Dripping water must be kept off a circuit board that lies on top of an inspection crawler's frame. Taking x from the crawler's pivot and heights from the frame's top, the board spans x 81–123 and y ±12.5 with sockets up to 7.4 mm high; its main plug ends at x 124.2 and needs 13 mm beyond it for the cores to fan out. A motor's lead comes up through the frame beside the board, in a grommet 7 mm across at x 78.5, y 9. The crawler's yoke ends at x 64, and its side plates, 32.5 mm apart, stand 1.5 mm above the frame's top. Slit rubber inserts 18 mm wide and 5 mm thick seal the cables at both ends, a 1 mm gasket lies on the frame, which has M2.5 threads at x 67.2 and 146.3, y ±12.7, and an arched cover of 31 mm inner radius, centred 15 mm below the frame's top, passes over everything; five are needed a year.

I mill this hood from 6061-T6: at five a year a mould can't pay. Without its ears it is 73.5 mm long, 32 wide and 13 high, with 5 mm ends for the inserts, 3 mm sides and a 2 mm roof. The front end follows from the 13 mm that the cores need in front of the main plug, and the rear end from the lead's grommet: the room inside begins at its edge, at x 75.

Four ears, 3 mm thick, stand on the frame itself. The rim between them is cut 0.8 mm higher, so the 1 mm gasket is always squeezed by a fifth, however hard the screws are drawn up.

Each end has an opening 18 mm wide and 10.2 mm high from below. The hood thus drops over cables that are already plugged in, and presses the inserts on them.

The top edges are rounded by 5 mm. A square corner would stand 32.2 mm from the cover's centre and hit its 31 mm radius; the round one clears it by 0.5 mm. The wall there is still 1.4 mm.

The model, in CadQuery:

```python
"""Junction hood: x from the crawler's pivot, z from the ground, so that the frame's top is at z = 78."""

import cadquery as cq

BOTH = (1, -1)
FRAME_Z = (42, 78)
HOOD_X, HOOD_HALF, HOOD_TOP, HOOD_END, HOOD_SIDE, HOOD_ROOF, HOOD_EDGE = [(70, 143.5), (70, 134)], 16, 91, 5, 3, 2, 5
HOOD_EAR = 5.6
HOOD_EAR_T = 3
HOOD_SCREW = 12.7
GASKET_GAP = 0.8
ENTRY_HALF = 9
ENTRY_TOP = 88.2


def oblong(us, vs, height, radius=0):
    """A block that stands on the frame's top, with its upright edges rounded."""
    block = cq.Workplane("XY", origin=(us[0], vs[0], FRAME_Z[1])).box(us[1] - us[0], vs[1] - vs[0], height, centered=False)
    return block.edges("|Z").fillet(radius) if radius else block


HOOD_SPOTS = [[(x + t * HOOD_EAR / 2, s * HOOD_SCREW) for x, t in zip(ends, (-1, 1)) for s in BOTH] for ends in HOOD_X]


def hood_room(k):
    return oblong(
        (HOOD_X[k][0] + HOOD_END, HOOD_X[k][1] - HOOD_END),
        (HOOD_SIDE - HOOD_HALF, HOOD_HALF - HOOD_SIDE),
        HOOD_TOP - HOOD_ROOF - FRAME_Z[1],
        2.5,
    )


HOOD_EARS = [(rear - HOOD_EAR, front + HOOD_EAR) for rear, front in HOOD_X]


def hood_blank(k):
    """The hood before it is hollowed; k = 0 picks its ends from HOOD_X."""
    across = (-HOOD_HALF, HOOD_HALF)
    return (
        oblong(HOOD_X[k], across, HOOD_TOP - FRAME_Z[1], HOOD_EDGE + 0.5)
        .faces(">Z").edges().fillet(HOOD_EDGE)
        .union(oblong(HOOD_EARS[k], across, HOOD_EAR_T, 2))
    )


k = 0

screw_holes = (
    cq.Workplane("XY", origin=(0, 0, FRAME_Z[1]))
    .pushPoints(HOOD_SPOTS[k])
    .circle(2.7 / 2)
    .extrude(HOOD_EAR_T)
)

hood = (
    hood_blank(k)
    .cut(oblong((HOOD_X[k][0] - 0.2, HOOD_X[k][1] + 0.2), (-HOOD_HALF, HOOD_HALF), GASKET_GAP))
    .cut(oblong(HOOD_EARS[k], (-ENTRY_HALF, ENTRY_HALF), ENTRY_TOP - FRAME_Z[1]))
    .cut(hood_room(k))
    .cut(screw_holes)
)

result = hood
```
